A rigid oil line is wanted between a steering cylinder's head and its valve. Coordinates are in mm: Z along the rod, Y along the unit's pivot axis, zero where the cylinder's mounting pins cross the rod.

- Head port at (-19.5, 0.9, 7), facing +Z
- Valve port at (-33.2, -97.6, -190), facing -Z
- Both ports 3/8-24 inverted flare for 3/16 inch tube; nuts 14.3 mm long
- Barrel: 43 mm round on the Z axis, behind Z = -18
- Pivot pads: X above -15, Z from 13 to 60
- Valve: within 38 mm of the line X = -26, Y = -73, from Z = -190 to -7; behind that a 26 mm nose to -205
- Another line passes near (-46, 0, 17), (-62, -21, -43), (-51, -32, -77) and (-56, -40, -220)
- The head rocks a degree or two on its pins; the valve doesn't
- 83 bar, salty air
- 4,000 a year

The ports face opposite ways, and each faces away from the other. The line therefore leaves the head forward, turns back beside the pivot pads, runs along outside the other line and hooks round behind the valve. That detour is useful: its length and bends let the line flex as the head rocks, where a short stiff one would load its flares.

It is 4.76 mm S235 tube with a 0.7 mm wall. At 83 bar the hoop stress is only about 24 MPa (8.3 x 2.03 / 0.7).

All bends have one radius, 13 mm or 2.7 diameters, so a CNC bender makes them with one tool. About 23 mm stays straight at each end, room for the 14.3 mm nut. Both ends have double flares, 7 mm across, that seal on the ports' 42 degree cones. The line is painted against the salt.

CAD program (FreeCAD, mm):

```python
"""Rod end line."""

import FreeCAD as App
import Part
from FreeCAD import Vector
from math import radians, sin, tan

PIVOT_ROLL = 35
VALVE_ROLL = 15
SEAT_ANGLE = 42
LINE_SEAT = (5.5, 3.5, 3, 7, 3.6, 0.5)
PORT_DEPTH = 10
FLARE_D, FLARE_T, FLARE_DEPTH = LINE_SEAT[3], 1.8, PORT_DEPTH - LINE_SEAT[5]  # a double flare; its thickness along the tube
PORT_FACE = 7
HEAD_PORTS = [(-16.5, 10.5), (-16.5, -10.5)]  # blind end, rod end
TUBE_XY = (30, -32)
TUBE_OVER_VALVE = (65, 25)
FLANGE_AT = -115
BLOCK_Z = (-75, -21.5)
WORK_PORTS = [(13, -22), (-13, -22)]  # blind end, rod end
LINE_D, LINE_WALL, LINE_BEND = 4.76, 0.7, 13
LINE_TURNS = [(40, -222), (45, -222)]
LINE_RUNS = [[(-46.5, 0, 17), (-47.5, -4, -12), (-62.5, -19, -31), (-62, -23, -55), (-51, -32, -77), (-56.5, -40, -220)],
             [(-58, -18, 22), (-54.5, -23, -12), (-66, -35, -28), (-65.5, -62, -217)]]
ROLL = App.Placement(Vector(0, 0, 0), App.Rotation(Vector(0, 0, 1), PIVOT_ROLL))
TUBE_IN_BRACKET = ROLL * App.Placement(Vector(*TUBE_XY, 0), App.Rotation(Vector(0, 0, 1), VALVE_ROLL))
VALVE_IN_BRACKET = TUBE_IN_BRACKET * App.Placement(Vector(-TUBE_OVER_VALVE[0], -TUBE_OVER_VALVE[1], 0), App.Rotation())


def cone(d0, d1):
    """The height of a flare's cone between two diameters."""
    return (d0 - d1) / 2 / tan(radians(SEAT_ANGLE))


def make_flare():
    """Z = 0 at its rim. It is drawn as the nut has pressed it on the seat."""
    bore, top = LINE_D - 2 * LINE_WALL, FLARE_T + cone(FLARE_D, LINE_D)
    profile = Part.makePolygon([
        Vector(FLARE_D / 2, 0, 0),
        Vector(FLARE_D / 2, 0, FLARE_T),
        Vector(LINE_D / 2, 0, top),
        Vector(bore / 2, 0, top),
        Vector(bore / 2, 0, cone(FLARE_D, bore)),
        Vector(FLARE_D / 2, 0, 0),
    ])
    return Part.Face(profile).revolve(Vector(0, 0, 0), Vector(0, 0, 1), 360)


def line_corners(n):
    """From the back of one flare to the back of the other."""
    head = ROLL.inverse().multVec(Vector(*HEAD_PORTS[n], 0))
    valve = (ROLL.inverse() * VALVE_IN_BRACKET).multVec(Vector(*WORK_PORTS[n], 0))
    (front, back), depth = LINE_TURNS[n], FLARE_DEPTH - FLARE_T - cone(FLARE_D, LINE_D)
    return [Vector(*p) for p in ((head.x, head.y, PORT_FACE - depth), (head.x, head.y, front), *LINE_RUNS[n],
                                 (valve.x, valve.y, back), (valve.x, valve.y, FLANGE_AT + BLOCK_Z[0] + depth))]


def bent_tube(corners):
    edges, start = [], corners[0]
    for before, corner, after in zip(corners, corners[1:], corners[2:]):
        u, v = (before - corner).normalize(), (after - corner).normalize()
        half = u.getAngle(v) / 2
        trim = LINE_BEND / tan(half)  # from the corner to the ends of its bend
        bend_start, bend_end = corner + u * trim, corner + v * trim
        bend_middle = corner + (u + v).normalize() * (LINE_BEND / sin(half) - LINE_BEND)
        edges.append(Part.LineSegment(start, bend_start).toShape())
        edges.append(Part.Arc(bend_start, bend_middle, bend_end).toShape())
        start = bend_end
    edges.append(Part.LineSegment(start, corners[-1]).toShape())
    path = Part.Wire(edges)
    outer, inner = [
        path.makePipeShell([Part.Wire(Part.makeCircle(r, corners[0]))], True, False)
        for r in (LINE_D / 2, LINE_D / 2 - LINE_WALL)
    ]
    return outer.cut(inner)


n = 1

corners = line_corners(n)
flare = make_flare().translated(Vector(0, 0, -FLARE_T - cone(FLARE_D, LINE_D)))
result = bent_tube(corners).fuse([
    flare.translated(corners[0]),
    flare.rotated(Vector(0, 0, 0), Vector(1, 0, 0), 180).translated(corners[-1]),
]).removeSplitter()
Part.show(result)
```
